Beside each burner of a gas range, a pilot flame, a spark electrode and a thermocouple must stand in fixed places. This part holds all three. The datum is the pilot's axis at the height of its seat; x is to the right, y to the rear, in mm.

- Pilot: M10 thread through the seat at (0, 0).
- Electrode: M8 thread at (0, -16). Thermocouple: M8 thread at (-16, 0).
- Support: the vertical front face of a steel rail, at y = 14, from 120 to 100 below the seat. It has 4 mm jig-pin holes at x = -18 and x = 2, 112 below the seat.
- A pull of 20 N to front or rear at the seat, from a snagged lead, may move the pilot by 1 mm at most.
- The burner beside it reaches about 250 °C, and spills run over it.
- 4,000 a year.

The seat stands 100 mm above the rail, so stiffness decides the shape. A flat strip 40 wide and 2 thick would move 20 × 100³ / (3 × 200,000 × 26.7) = 1.25 mm under the pull, which is too much. Folding a 14 mm deep lip along each edge makes the post a channel 48 mm wide, and the movement falls to about 0.02 mm.

The part is 2 mm stainless 430, which stands the heat and the spills. It is laser-cut, folded and tumbled to take off the sharp edges. The top folds forward into a 40 × 40 mm seat with one 10.2 mm and two 8.3 mm holes, so all three positions come from a single laser cut. The side lips end 8 mm below the seat to leave its bend free.

The back lies flat on the rail for welding. Two 4 mm holes match those in the rail, so pins set height and position before the weld.

The part in OpenSCAD (millimetres):

```openscad
// Pilot bracket.

$fn = 96;

RAIL_Z = 58;
RAIL_W = 36;
RAIL_H = 20;
PIN_D = 4;
PIN_STEP = 20;
PIN_Z = RAIL_Z - 12;
PILOT_AT = [-64, -32];
PILOT_Z = 158;
PILOT_STEP = 16;  // electrode and thermocouple stand a step from the pilot
POST_T = 2;
POST_W = 40;
POST_LIP = 14;
POST_X = -PILOT_STEP / 2;
PILOT_THREAD = 10;

t = POST_T;
back = -RAIL_W / 2 - PILOT_AT[1];
low = RAIL_Z - RAIL_H - PILOT_Z;
w = POST_W / 2 + 2 * POST_T;
front = -PILOT_STEP - 10;
eps = 0.01;

function arc(c, r, from, to, n = $fn / 4) =
    [for (i = [0 : n]) let (a = from + (to - from) * i / n) c + r * [cos(a), sin(a)]];

// post and top, folded with inside radius t
module post() {
    bend = [back - 2 * t, -2 * t];
    translate([POST_X, 0, 0])
        rotate([90, 0, 90])
            linear_extrude(POST_W, center = true)
                polygon(concat(
                    [[back, low]],
                    arc(bend, 2 * t, 0, 90),
                    [[front, 0], [front, -t]],
                    arc(bend, t, 90, 0),
                    [[back - t, low]]
                ));
}

// lips along both sides of the post
module lips() {
    right = [w - 2 * t, back - 2 * t];
    left = [-w + 2 * t, back - 2 * t];
    translate([POST_X, 0, low])
        linear_extrude(-low - 4 * t)
            polygon(concat(
                [[w, back - POST_LIP]],
                arc(right, 2 * t, 0, 90),
                arc(left, 2 * t, 90, 180),
                [[-w, back - POST_LIP], [-w + t, back - POST_LIP]],
                arc(left, t, 180, 90),
                arc(right, t, 90, 0),
                [[w - t, back - POST_LIP]]
            ));
}

module bracket() {
    difference() {
        union() {
            post();
            lips();
        }

        // pilot, electrode and thermocouple
        translate([0, 0, -t - eps])
            cylinder(h = t + 2 * eps, d = PILOT_THREAD + 0.2);
        for (p = [[0, -PILOT_STEP], [-PILOT_STEP, 0]])
            translate([p[0], p[1], -t - eps])
                cylinder(h = t + 2 * eps, d = 8.3);

        // pins
        for (way = [-1, 1])
            translate([POST_X + way * PIN_STEP / 2, back + eps, PIN_Z - PILOT_Z])
                rotate([90, 0, 0])
                    cylinder(h = t + 2 * eps, d = PIN_D);
    }
}

bracket();
```
